The index finger of a prosthetic hand swings sideways on a pivot in the knuckle bar. You are designing the piece that links this pivot to the finger's first hinge.

Origin on the pivot, x toward the fingertip. The pivot is a 3.47 mm shoulder screw through a pocket 4.1 mm deep. Behind the pivot, the pocket is round with a radius of 4.8 mm; in front it fans out to let a 6 mm wide piece swing from -14° to 15°. The pocket's roof and cover support the piece up to x = 5.

The hinge axle is at x = 24, square to the pivot. Its socket is 6.08 mm wide and 4.08 mm in the pivot's direction, with 0.84 mm corner radii and its floor at x = 19.8. A 1 mm pin crosses it sideways at x = 18.1.

Worst load: 20 N at the fingertip, x = 119, along the pivot's axis. Sweat; 20 a year.

Pocket and socket both suit a 6 × 4 mm section, so this is a plain length of drawn flat bar with 0.8 mm edge radii. It is sawn, drilled in a jig and anodised; nothing needs milling.

It runs from x = -3.5 to 19.8. The tail lets the pocket hold the bar behind the pivot as well as in front. Its corners lie √(3.5² + 3²) = 4.6 mm from the pivot and so turn freely in the 4.8 mm radius.

The bending moment peaks where the support ends: 20 N × 114 mm = 2.3 N·m, or about 150 MPa. The 3.53 mm pivot hole leaves only 2.47 mm of width. There the moment has fallen to 0.94 N·m, which still gives about 165 MPa. So the hole is the weakest place, and 7075-T6 yields at three times that stress.

The hole's 0.06 mm play lets the finger swing. The ends have 0.3 mm chamfers to enter the socket.

The model, in CadQuery:

```python
"""Long root."""

import cadquery as cq

BONE_W, BONE_H, BONE_EDGE, LEAD_IN = 6, 4, 0.8, 0.3  # drawn flat bar with round edges
SEAT = 4.2
PIN_D = 1
PIN_AT = 5.9
PIVOT_BORE = 3.53
ROOT_TAIL = 3.5
SPAN = 24

# Where the bar starts and ends
start, end = -ROOT_TAIL, SPAN - SEAT

# Roots, bones and stems are lengths of one flat bar. The worst place is the pivot hole of the index's root: about 165 MPa with 20 N at the fingertip.
bar = (
    cq.Workplane("YZ", origin=(start, 0, 0))
    .rect(BONE_W, BONE_H)
    .extrude(end - start)
    .edges("|X")
    .fillet(BONE_EDGE)
    .faces("<X or >X")
    .edges()
    .chamfer(LEAD_IN)
)

root = (
    bar
    .copyWorkplane(cq.Workplane("XZ", origin=(SPAN - PIN_AT, -BONE_W / 2, 0)))
    .hole(PIN_D)
    .copyWorkplane(cq.Workplane("XY", origin=(0, 0, BONE_H / 2)))
    .hole(PIVOT_BORE)
)

result = root
```
